- Second support behind a robot's shoulder drive. The drive's own bearing can carry the arm's full 36 N m; this part stiffens the joint and must not strain either bearing when fitted.
- Datum: the drive's axis, y to the rear, x toward the yoke base.
- On the axis: a 15 x 24 x 5 mm ball bearing on the arm's stub, front face at y = 31.5. It must be free to float endwise.
- Yoke base: flat edge at y = 32, M4 threads at x = 71.5, z = ±14 and ±22.5. The base ends at x = 78.5.
- A cable tongue 6 mm wide sticks out of the base at z = 0, through this part's root.
- The arm turns in front, its back at y = 26.5. Screw heads on it stand out to y = 30.5, within 22.5 mm of the axis.
- A cable crosses the rear face and is tied near x = 28.
- 120 needed a year.

The danger here is a second bearing that is forced out of line. So the bearing places the cheek, and not the screws. The four screw holes are 4.8 mm for M4, which gives 0.4 mm of shift each way, and they are tightened after the cheek has slid over the bearing.

The part is a 6 mm plate, milled from 6061-T6. The seat is bored to 24.02 mm and 5 mm deep, so the outer ring slides. A 1 mm lip with a 21.5 mm opening keeps the bearing in, and the bearing starts 0.5 mm clear of it.

The outline follows the load: 18 mm radius round the bearing, widening along tangents to 58 mm at the root, where the screws stand far apart. A 19 x 32 mm window lightens the middle. A 16 mm gap opens it to the root, so the cheek passes over the cable tongue. Two 3.4 mm holes at x = 28 take the cable tie.

CAD program (FreeCAD, mm):

```python
"""Rear cheek. x runs the other way than in the brief: the yoke base lies toward -x."""

import math
import FreeCAD as App
import Part
from FreeCAD import Vector

Y = Vector(0, 1, 0)
LEAD_IN = 0.4  # chamfer on seats and spigots


def polar(radius, angle):
    return Vector(radius * math.cos(math.radians(angle)), REAR_CHEEK_Y[0], radius * math.sin(math.radians(angle)))


YOKE_X = (-78.5, -67)
REAR_CHEEK_Y, REAR_CHEEK_ROOT, REAR_CHEEK_R = (32, 38), 58, 18
REAR_CHEEK_WINDOW = (-56.5, 19, 32)  # middle, length, width
REAR_CHEEK_GAP = 16
REAR_CHEEK_SCREWS = (4.8, [Vector(YOKE_X[1] - 4.5, REAR_CHEEK_Y[0], z) for z in (-22.5, -14, 14, 22.5)], 6)
IDLER = (15, 24, 5)  # bearing 6802
IDLER_PLAY = 0.02
IDLER_SEAT = (IDLER[1] + IDLER_PLAY, [Y * REAR_CHEEK_Y[0]], IDLER[2])
IDLER_LIP_D = 21.5
REAR_CHEEK_TIE = (3.4, [Vector(-28, REAR_CHEEK_Y[0], z) for z in (-4.5, 4.5)], 6)


def flank_angle(radius, length, half):
    """Where the tangent from the point (length, half) touches a circle."""
    return math.degrees(math.atan2(half, length) + math.acos(radius / math.hypot(length, half)))


def round_nosed(radius, length, half, angle):
    """A circle with two tangents that run toward angle, to a square end 2 x half wide."""
    turn, reach, touch = math.degrees(math.atan2(half, length)), math.hypot(length, half), flank_angle(radius, length, half)
    start, end = polar(radius, angle + touch), polar(radius, angle - touch)
    nose = Part.Arc(start, polar(radius, angle + 180), end).toShape()
    flanks = Part.makePolygon([end, polar(reach, angle - turn), polar(reach, angle + turn), start])
    return Part.Face(Part.Wire([nose] + flanks.Edges))


def drill(*patterns):
    """Makes the cutters for hole patterns: diameter, middles of the mouths, depth."""
    return [Part.makeCylinder(size / 2, depth, p, Y) for size, at, depth in patterns for p in at]


thickness = REAR_CHEEK_Y[1] - REAR_CHEEK_Y[0]
cheek = round_nosed(REAR_CHEEK_R, -YOKE_X[0], REAR_CHEEK_ROOT / 2, 180).extrude(Y * thickness)
cheek = cheek.cut(Part.makeCylinder(IDLER_LIP_D / 2, thickness, Y * REAR_CHEEK_Y[0], Y))

middle, length, width = REAR_CHEEK_WINDOW
window = Part.makeBox(length, thickness, width, Vector(middle - length / 2, REAR_CHEEK_Y[0], -width / 2))
window = window.makeFillet(3.5, [e for e in window.Edges if e.BoundBox.YLength > thickness / 2])
cheek = cheek.cut(window)

gap_length = 2 * (middle - YOKE_X[0])
gap = Part.makeBox(
    gap_length, thickness, REAR_CHEEK_GAP, Vector(YOKE_X[0] - gap_length / 2, REAR_CHEEK_Y[0], -REAR_CHEEK_GAP / 2)
)
cheek = cheek.cut(gap)

for hole in drill(IDLER_SEAT, REAR_CHEEK_SCREWS, REAR_CHEEK_TIE):
    cheek = cheek.cut(hole)
seat_r = IDLER_SEAT[0] / 2
cheek = cheek.cut(Part.makeCone(seat_r + LEAD_IN, seat_r - LEAD_IN, 2 * LEAD_IN, IDLER_SEAT[1][0], Y))

result = cheek
Part.show(result)
```
